A small robot puppet needs dark eyes with a red pupil that stay in while students handle the head.

- The face is 2 mm soft foam with a round hole of 5.6 mm for each eye.
- The pupil is a bought bead, 3 mm in diameter and 2.2 mm long, which sits in the middle of the eye.
- Neither may fall out when the head is turned over or tapped; the bead weighs about 0.02 g.
- No adhesive, and both must be replaceable by hand.
- The eye should read as black on camera.
- Its material should cost next to nothing.
- 100 a year, two in each figure.

The cheapest black disc is the slug that a quarter-inch hole punch leaves. In 2 mm black EVA foam it measures 6.35 mm, which is 0.75 mm larger than the hole in the face. Pushed in, it is squeezed all round and stays by friction, and its thickness matches the face.

The pupil works in the same way. A 2.4 mm hole takes the 3 mm bead with 0.6 mm of squeeze, and leaves nearly 2 mm of foam round it. A hole of the bead's own size would let it drop out.

No separate outline has to be cut, so the only work on each disc is the hole in its middle.

CAD program (CadQuery, mm):

```python
"""Eye."""

import cadquery as cq

FOAM = 2  # closed-cell EVA craft foam
PIN_HOLE = 6.35
PUPIL = 2.4


eye = cq.Workplane("XY").circle(PIN_HOLE / 2).circle(PUPIL / 2).extrude(-FOAM)

result = eye
```
